Four spray nozzles hang under the rear arms of a drone. Each needs a support that carries it beside the arm.

- Above: a flat foot under the arm, 12 mm along the arm and 22 mm across, with two M3 threads 13 mm apart across the arm.
- The nozzle's axis must stand 40 mm along the arm and 20 mm to the side, from the middle of those threads. The four places need all four combinations of inward or outward with left or right.
- The nozzle has an M10 x 1 stem with a nut 16 mm across flats. Under the nut is an 11.5 mm square with 2 mm corner radii, 2.2 mm high, and under that a round flange of 28 mm.
- The flat spray fan must keep its direction.
- Nozzle and fittings weigh about 50 g and see up to 3.7 g.
- Constantly wet with spray; 800 a year.

The load is only about 2 N, so the four directions matter more than strength. A flat plate with nothing on either face can be turned over and end for end, and one shape then serves all four places. A bent bracket would need a left and a right version.

It is routed from 2.5 mm laminate, which doesn't rust. The plate is thicker than the nozzle's 2.2 mm square, so the nut clamps the plate and not the square's shoulder.

The square hole is 11.6 mm, 0.1 mm over the nozzle's square. It stops the body from turning, and so holds the fan's direction. Its 2 mm corner radii suit a small router bit. At least 5 mm of plate remains round it.

Two 3.4 mm holes take the M3 screws. The outline runs nearly straight from them to the nozzle, with 5 mm corner radii.

The model, in CadQuery:

```python
"""Nozzle hanger."""

import cadquery as cq

M3_CLEAR = 3.4
PLATE_T = 2.5
NOZZLE_AT, HANGER_SCREW, NOZZLE_SQUARE = (40, 20), 6.5, 11.5

HANGER_SCREWS = [(0, -HANGER_SCREW), (0, HANGER_SCREW)]

x, y = NOZZLE_AT
hanger = (
    cq.Workplane("XY")
    .polyline([(-6, -12), (8, -12), (x + 11, y - 9), (x + 11, y + 11), (x - 8, y + 11), (-6, 12)])
    .close()
    .extrude(PLATE_T / 2, both=True)
    .edges("|Z")
    .fillet(5)
    .faces(">Z")
    .workplane(origin=(0, 0, 0))
    .pushPoints(HANGER_SCREWS)
    .hole(M3_CLEAR)
)

# clocks the nozzle's fan
nozzle = (
    cq.Workplane("XY")
    .box(NOZZLE_SQUARE + 0.1, NOZZLE_SQUARE + 0.1, 2 * PLATE_T)
    .edges("|Z")
    .fillet(2)
    .translate((x, y, 0))
)

result = hanger.cut(nozzle)
```
